- Holds the insect mesh of a roof vent in its ceiling trim. The owner takes it out for cleaning by hand, without tools.
- Datum: middle of the trim, z up, trim face at z 0. Nothing may stand below it.
- Rebate: 354 mm square, corner radius 19 mm, ledge at z 4.3. The opening inside the ledge is 325 mm square, less the knob cup and its neck, where the ledge reaches out to radius 49 mm round the cup and to y ±39 along the neck.
- Catches: 8 mm wide, 1 mm proud, with 45-degree ramps. Two on each side, 85 mm from its middle, and two at (-130, ±31).
- Mesh: 0.3 mm thick, bonded on top, under the ledge.
- Knob cup: radius 38.5 mm at x -80. A neck 56 mm wide inside runs from it toward x -168. The knob stays in place and in reach.
- Pockets for gate stubs at (-177, 0) and (125, ±177).
- Indoors, -20 to 70 °C, 40,000 a year.

Removal without tools means the frame itself must spring. It is moulded in ASA, 2 mm thick, with 0.3 mm of play in the rebate. Behind each catch a slot 40 mm long and 1.2 mm wide leaves a strip 1.6 mm thick. The strip bends 0.7 mm to pass the catch, a strain of 12 × 0.7 × 1.6 / 40² = 0.8%, which ASA takes repeatedly.

The outline goes round the cup, so the knob stays on and in reach. It stops at x -155, short of the neck's end, so a finger can hook behind that edge and pull the screen down.

The top is a flat land for the mesh at z 4. A rib 1.7 mm thick runs down to z 0 round the window and stiffens the frame without passing the trim's face. The gates sit on the outer edge, opposite the trim's pockets, so their stubs need no trimming flush.

CAD program (CadQuery, mm):

```python
"""Screen frame."""

import math

import cadquery as cq

WALL, DRAFT, PLAY = 2.5, 1, 0.3
RIB_T = 1.7
WORM_X = -80
SLEEVE_RUN = 158
LEDGE_HALF, LEDGE_Z, REBATE_HALF = 162.5, 4.3, 177
CUP_R = 41
NECK_HALF = 31
POD_LEDGE = 8
MESH_T, SCREEN_T = 0.3, 2
SCREEN_Z = LEDGE_Z - MESH_T - SCREEN_T
SPRING_L = 40
SPRING_T = 1.6
SPRING_GAP = 1.2
CATCH_SIDE, CATCH_NECK_X, PULL_X = 85, -130, -155  # a finger behind the lip at PULL_X pulls the screen down


def screen_window():
    r = LEDGE_HALF - SLEEVE_RUN
    cup_r, neck = CUP_R + POD_LEDGE, NECK_HALF + POD_LEDGE
    join_x = WORM_X - math.sqrt(cup_r**2 - neck**2)
    return (
        cq.Workplane("XY")
        .moveTo(-LEDGE_HALF, neck)
        .lineTo(join_x, neck)
        .threePointArc((WORM_X + cup_r, 0), (join_x, -neck))
        .lineTo(-LEDGE_HALF, -neck)
        .lineTo(-LEDGE_HALF, -SLEEVE_RUN)
        .tangentArcPoint((r, -r))
        .lineTo(SLEEVE_RUN, -LEDGE_HALF)
        .tangentArcPoint((r, r))
        .lineTo(LEDGE_HALF, SLEEVE_RUN)
        .tangentArcPoint((-r, r))
        .lineTo(-SLEEVE_RUN, LEDGE_HALF)
        .tangentArcPoint((-r, -r))
        .close()
    )


def screen_plate(inset):
    """The screen's plate in its rebate; it leaves the cup open to the hand, and the neck as far as PULL_X."""
    half = REBATE_HALF - inset
    neck = NECK_HALF + inset
    neck_l = WORM_X - PULL_X + inset
    plane = cq.Workplane("XY", origin=(0, 0, SCREEN_Z))
    opening = (
        plane.center(WORM_X, 0)
        .circle(CUP_R - WALL + inset)
        .extrude(SCREEN_T)
        .union(plane.center(WORM_X - neck_l / 2, 0).rect(neck_l, 2 * neck).extrude(SCREEN_T))
        .edges("|Z")
        .filter(lambda e: abs(abs(e.Center().y) - neck) < 0.01)
        .fillet(2)
    )
    return (
        plane.rect(2 * half, 2 * half)
        .extrude(SCREEN_T)
        .edges("|Z")
        .fillet(half - SLEEVE_RUN)
        .cut(opening)
    )


spring_in = PLAY + SPRING_T + SPRING_GAP / 2
spring_x = REBATE_HALF - spring_in
spring_plane = cq.Workplane("XY", origin=(0, 0, SCREEN_Z))
side_slots = (
    spring_plane.rarray(2 * spring_x, 2 * CATCH_SIDE, 2, 2)
    .slot2D(SPRING_L, SPRING_GAP, 90)
    .extrude(SCREEN_T)
)
end_slots = (
    spring_plane.rarray(2 * CATCH_SIDE, 2 * spring_x, 2, 2)
    .slot2D(SPRING_L, SPRING_GAP)
    .extrude(SCREEN_T)
)
neck_slots = (
    spring_plane.pushPoints([(CATCH_NECK_X, s * (NECK_HALF + spring_in)) for s in (-1, 1)])
    .slot2D(SPRING_L, SPRING_GAP)
    .extrude(SCREEN_T)
)

# a rib round the window
rib = screen_window().offset2D(RIB_T).extrude(SCREEN_Z)

result = (
    screen_plate(PLAY)
    .cut(side_slots)
    .cut(end_slots)
    .cut(neck_slots)
    .union(rib)
    .cut(screen_window().extrude(SCREEN_Z + SCREEN_T, taper=DRAFT))
)
```
